Under a robot's hollow main reducer hangs a servo motor that drives it by belt. This part carries the motor and lets the belt be tightened.

- Datum: reducer axis; x toward the motor.
- Four posts with M6 threads at x ±24.75, y ±42.9 mm.
- Motor axis at x 74.7 mm, adjustable ±1.5 mm. Pilot 70 mm, M6 screws on a 90 mm circle at 45°, screwed in from the motor's side. Mass 2.75 kg, belt pull up to 280 N.
- A cable tube on the axis, 34 mm diameter, turns slowly with the robot and ends 6.35 mm below the posts' ends. The part must come off with the cables in place; the thickest is 10 mm.
- M4 threads for a cable clip at x 0, y −45 and for a spring gauge's eye at x 115.7, y 0.
- Room: x up to 123 mm, y ±69 mm.
- Inside a closed base; 300 a year.

All features lie in one plane, so I cut the plate by laser and tap it in a jig. The motor's M6 screws need threads in the plate itself. Steel 6.35 mm thick gives them about one diameter of engagement, with no nuts to hold in a closed base. Zinc plating protects it.

Four slots, 6.6 mm wide and with 3 mm between end centres, let the plate slide ±1.5 mm on its posts. The pilot hole is 70.2 mm.

Round the cable tube I cut a 40 mm hole. It leaves 3 mm all round and still 1.5 mm at either end of the slide. A 24 mm gap runs from it to the edge away from the motor, so the plate comes off past the cables without unplugging them.

The outline is 106 mm wide at the posts and narrows toward the motor. Its blunt tip at x 120 carries the gauge's thread, in line with the belt's pull, and stays inside the room at full travel.

CAD program (FreeCAD, mm):

```python
"""J1 motor plate."""

import math
import FreeCAD as App
import Part
from FreeCAD import Vector

PLATE = 6.35
M4, M6, M6_CLEAR = 4, 6, 6.6


def polar(r, angle):
    return r * math.cos(math.radians(angle)), r * math.sin(math.radians(angle))


def ring(d, n, start=0, x=0):
    return [(x + u, v) for u, v in (polar(d / 2, start + 360 * k / n) for k in range(n))]


def belt_layout(pitch, teeth, big, small):
    """Pitch radii, the slant of the straight runs and the distance between the pulleys."""
    r1, r2 = (n * pitch / (2 * math.pi) for n in (big, small))
    span, slant = pitch * teeth / 2, 0
    for _ in range(12):
        slant = math.asin((r1 - r2) / span)
        span = (pitch * teeth - r1 * (math.pi + 2 * slant) - r2 * (math.pi - 2 * slant)) / (2 * math.cos(slant))
    return r1, r2, slant, span


SERVO_PILOT = 70
POSTS = [polar(49.5, a) for a in (60, 120, 240, 300)]
TUBE_D = 34
J1_SPAN = belt_layout(5, 66, 40, 32)[3]  # HTD 5M
TENSION = 1.5  # a motor plate slides so far each way
J1_GATE = 24
PULL_EYE = (J1_SPAN + 41, 0)  # for the eye bolt of a spring gauge, which pulls the J1 belt tight through an opening in the base's rear wall
BASE_CLIP = (0, -45)


def outline(points):
    """A face through these corners; a third number rounds a corner."""
    arcs = []
    for i, (x, y, r) in enumerate(points):
        p = Vector(x, y, 0)
        before = (Vector(*points[i - 1][:2], 0) - p).normalize()
        after = (Vector(*points[(i + 1) % len(points)][:2], 0) - p).normalize()
        half = before.getAngle(after) / 2
        run = r / math.tan(half)
        middle = p + (before + after).normalize() * (r / math.sin(half) - r)
        arcs.append((p + before * run, middle, p + after * run))
    edges = []
    for i, arc in enumerate(arcs):
        edges.append(Part.Arc(*arc).toShape())
        edges.append(Part.LineSegment(arc[2], arcs[(i + 1) % len(arcs)][0]).toShape())
    return Part.Face(Part.Wire(edges))


def bore(d, x=0, y=0):
    return Part.makeCylinder(d / 2, PLATE + 2, Vector(x, y, -1))


def slot(x, y):
    u, r = TENSION, M6_CLEAR / 2
    a, b = Vector(x - u, y - r, -1), Vector(x + u, y - r, -1)
    c, d = Vector(x + u, y + r, -1), Vector(x - u, y + r, -1)
    wire = Part.Wire([
        Part.LineSegment(a, b).toShape(),
        Part.Arc(b, Vector(x + u + r, y, -1), c).toShape(),
        Part.LineSegment(c, d).toShape(),
        Part.Arc(d, Vector(x - u - r, y, -1), a).toShape(),
    ])
    return Part.Face(wire).extrude(Vector(0, 0, PLATE + 2))


shape = outline([(-38, -53, 8), (36, -53, 8), (J1_SPAN + 38, -41, 8), (J1_SPAN + 46, 0, 20), (J1_SPAN + 38, 41, 8), (36, 53, 8), (-38, 53, 8)])
plate = shape.extrude(Vector(0, 0, PLATE))

plate = plate.cut(bore(SERVO_PILOT + 0.2, J1_SPAN))
for x, y in POSTS:
    plate = plate.cut(slot(x, y))
# Threads at their major diameter
for x, y in ring(90, 4, 45, J1_SPAN):
    plate = plate.cut(bore(M6, x, y))

plate = plate.cut(bore(TUBE_D + 6))
plate = plate.cut(Part.makeBox(50, J1_GATE, PLATE + 2, Vector(-50, -J1_GATE / 2, -1)))
for x, y in (BASE_CLIP, PULL_EYE):
    plate = plate.cut(bore(M4, x, y))

result = plate.removeSplitter()
Part.show(result)
```
